This part catches cooling air on the nose of a foam survey drone and leads it into the fuselage. One per aircraft, 1,000 a year.

It stands on a flat bed cut into the top of the nose. Datum is the middle of the bed's rear edge, where a step rises to the nose skin, about 18 mm high. In that step is a duct 14 mm wide and 9 mm high, its centre 1 mm to port and 6 mm above the bed. An airspeed probe lies 15.5 mm to starboard in a groove 9 mm wide, so stay within 11 mm of the datum on that side; to port, the nose rises beside the bed at 11.1 mm. The bed is about 43 mm long. Air arrives at up to 100 km/h, under 500 Pa. Expect sun, dust and brushes with stubble.

The scoop is an open-ended hood: the bed is its floor and the step its back, so it needs only a roof and two sides. I injection-mould it in ASA for the sun, with 1.5 mm walls.

It is 22 mm wide at the foot, which just keeps the 11 mm limit beside the probe, and 42 mm long. Height rises from 13 mm at the mouth to 17 mm at the step, where it comes nearly level with the nose skin.

Inside, the foot is 19 mm wide, so the whole duct lies within the hood, including its 1 mm offset. The mouth is about 210 mm² against roughly 118 mm² in the duct, so the duct and not the scoop limits the flow.

The sides lean in by 2° and the upper corners are rounded at 5 mm outside, 3.5 mm inside. With both ends and the foot open, the core draws straight out downward.

The part in CadQuery (millimetres):

```python
"""Nose scoop. Origin: middle of its foot, 21.1 mm ahead of the datum; x to port, y aft, z up."""

import math
import cadquery as cq

DRAFT = 2
SCOOP = (22, 42, 17)
SCOOP_FRONT_H = 13
SCOOP_WALL = 1.5


def scoop_form(wall):
    """The scoop's outside, or with wall its inside, which runs past both ends and the foot."""
    sections = []
    for y in (-SCOOP[1] / 2 - wall, SCOOP[1] / 2 + wall):
        high = SCOOP_FRONT_H + (SCOOP[2] - SCOOP_FRONT_H) * (y / SCOOP[1] + 0.5) - wall
        foot, lean = SCOOP[0] / 2 - wall, math.tan(math.radians(DRAFT))
        points = [
            (-foot - wall * lean, -wall),
            (foot + wall * lean, -wall),
            (foot - high * lean, high),
            (-foot + high * lean, high),
        ]
        sketch = cq.Sketch().polygon(points + points[:1]).vertices(">Y").fillet(5 - wall).reset()
        sections.append(sketch.moved(cq.Location((0, 0, -y))))
    return cq.Workplane("XZ").placeSketch(*sections).loft(ruled=True)


result = scoop_form(0).cut(scoop_form(SCOOP_WALL))
```
